A humanoid's arm hangs in a fork that its shoulder pitch drive turns. The same piece should serve both shoulders, turned over: 40 a year.

Origin: where the shoulder axes meet; x outward, y rearward, z up.

- Pitch drive: output face x −57, 54 across, six M5 on 38, three 6 mm pins on 28.8, 1.8 proud. Its fixed cup ends at x −60. The torso's skin, at x −56, has a 73 hole.
- Stop: a 5 mm pin, 31 from the pitch axis, 55° above the rearward direction, reaching into the cup.
- Roll drive, in the arm: output face y −41.5, six M4 on 21, three 4 mm pins on 21.6, 1.8 proud.
- Rear pivot: 8 mm on the roll axis, in a flanged bush 10 outside, 6.5 long under its 1 mm flange, which lies on the rear.
- Arm: 40 radius about the roll axis, its back at y 41. It slides in from outside.

Peak torques are 50 N m in pitch and 39 in roll.

The arm needs a drive in front and a support behind, so the piece is a U with two ears. Loads are modest: 39 N m in the front ear's plane, over 42 × 6 mm, give 39,000 / 1,764 = 22 MPa. 6061 is enough. It is milled from solid and anodised.

A round hub of 35 radius passes through the torso's hole to x −59, 1 mm short of the fixed cup. Behind it the web stays outside the skin. Together they are 12 thick, so the M5 heads can be sunk.

The rear ear stands at y 43.5, 2.5 behind the arm. The bush stands 0.5 out of the 6 mm ear towards the arm, so 2 mm of that are free. The arm must shift back by more than the 1.8 mm that the roll drive's pins stand out, or it could not slide in. For the same reason the front ear has plain holes and no recess.

Turned over for the other shoulder, the stop pin would sit below the middle. So there are two pin holes, one above and one below, and each shoulder uses the upper one.

The model, in OpenSCAD:

```openscad
// Shoulder fork. Sits on the pitch drive; the roll drive's output is screwed to its front ear, and the rear ear has a bush.

$fn = 96;
eps = 0.01;

SHOULDER_X = 217;
PILOT_H = 2;  // height of the housing's spigot, and depth of the output's recess in its link
TIGHT = 0.02;  // a hole that takes a pin or a drawn cup is so much smaller
LEAD_IN = 0.4;
M4_CLEAR = 4.5;
M5_CLEAR = 5.5;
M5_HEAD = 8.5;  // ISO 4762

// Medium drive, for the pitch
MEDIUM_PLATE = 7;
MEDIUM_OUT_CIRCLE = 38;
MEDIUM_OUT_D = 54;
MEDIUM_PLANET_CIRCLE = 0.6 * (12 + 36);
MEDIUM_NEEDLE = 6;

// Small drive, for the roll
SMALL_PLATE = 5;
SMALL_OUT_CIRCLE = 21;
SMALL_PLANET_CIRCLE = 0.4 * (24 + 30);
SMALL_NEEDLE = 4;
SMALL_OUT_Z = SMALL_PLATE + 1 + PILOT_H;  // the output's face

PLANET_ANGLES = [90, 210, 330];
BRACKET_T = 12;
SHOULDER_PITCH = [-170, 60];
STOP_PIN = 5;
SHOULDER_STOP_R = 31;
BUSH_D = 10;
PITCH_SEAT_X = 150;  // mounting face of the shoulder pitch drive, from the robot's middle
ARM_CHEEK = 33.5;
EAR_T = 6;
REAR_EAR = 43.5;
FORK_HUB_R = SHOULDER_STOP_R + 4;

hub = PITCH_SEAT_X - SHOULDER_X + MEDIUM_PLATE + 1;
base = hub + 4;
inner = hub + BRACKET_T;
front = -ARM_CHEEK - SMALL_OUT_Z;
rear = REAR_EAR;

// A hole down from z = 0.
module drill(diameter, depth) {
    translate([0, 0, -depth])
        cylinder(h = depth + eps, d = diameter);
}

// A hole in which a cap screw lies flush.
module counterbore(clear, head, size, thickness) {
    drill(clear, thickness + eps);
    drill(head + 0.5, size);
}

// A bore with a lead-in.
module seat(diameter, depth) {
    drill(diameter, depth);
    translate([0, 0, -LEAD_IN])
        cylinder(h = LEAD_IN + eps, r1 = diameter / 2, r2 = diameter / 2 + LEAD_IN + eps);
}

// Puts the children on a bolt circle.
module ring_of(diameter, angles) {
    for (angle = angles)
        rotate(angle) translate([diameter / 2, 0]) children();
}

module rounded(x0, x1, y0, y1, radius) {
    offset(r = radius) offset(delta = -radius)
        translate([x0, y0]) square([x1 - x0, y1 - y0]);
}

// The fork from above; its ears run on past their ends.
module channel() {
    difference() {
        rounded(base, 40, front - EAR_T, rear + EAR_T, 6);
        rounded(inner, 50, front, rear, 7);
    }
}

// The fork from the side.
module side_outline() {
    hull() {
        translate([base, -FORK_HUB_R - 0.5]) square([1, 2 * FORK_HUB_R + 1]);
        for (side = [-1, 1])
            translate([inner + 4, side * 23.5]) circle(12);
        circle(21, $fn = 180);
    }
}

module body() {
    intersection() {
        linear_extrude(74, center = true) channel();
        rotate([90, 0, 0]) linear_extrude(120, center = true) side_outline();
    }
    translate([hub, 0, 0]) rotate([0, 90, 0])
        cylinder(h = base - hub + 1, r = FORK_HUB_R, $fn = 180);
}

// Recess, dowel holes and screw holes for the pitch drive, and the holes of the stop pins
module pitch_flange() {
    thickness = BRACKET_T - PILOT_H;
    translate([hub, 0, 0]) rotate([0, -90, 0])
        seat(MEDIUM_OUT_D, PILOT_H, $fn = 180);
    translate([inner, 0, 0]) rotate([0, 90, 0]) {
        ring_of(MEDIUM_PLANET_CIRCLE, PLANET_ANGLES)
            drill(MEDIUM_NEEDLE + 0.1, thickness + eps);
        ring_of(MEDIUM_OUT_CIRCLE, [0:60:300])
            counterbore(M5_CLEAR, M5_HEAD, 5, thickness);
    }
    stop_angle = (SHOULDER_PITCH[0] + SHOULDER_PITCH[1]) / 2;
    for (side = [-1, 1])
        translate([inner, SHOULDER_STOP_R * cos(stop_angle), side * SHOULDER_STOP_R * sin(stop_angle)])
            rotate([0, 90, 0]) drill(STOP_PIN - TIGHT, BRACKET_T + eps);
}

// Dowel holes and screw holes for the roll drive's output
module roll_flange() {
    translate([0, front - EAR_T, 0]) rotate([90, 0, 0]) rotate(-90) {
        ring_of(SMALL_PLANET_CIRCLE, PLANET_ANGLES)
            drill(SMALL_NEEDLE + 0.1, EAR_T + eps);
        ring_of(SMALL_OUT_CIRCLE, [0:60:300])
            drill(M4_CLEAR, EAR_T + eps);
    }
}

difference() {
    body();
    pitch_flange();
    roll_flange();
    translate([0, rear + EAR_T, 0]) rotate([-90, 0, 0])
        seat(BUSH_D, EAR_T + eps);
}
```
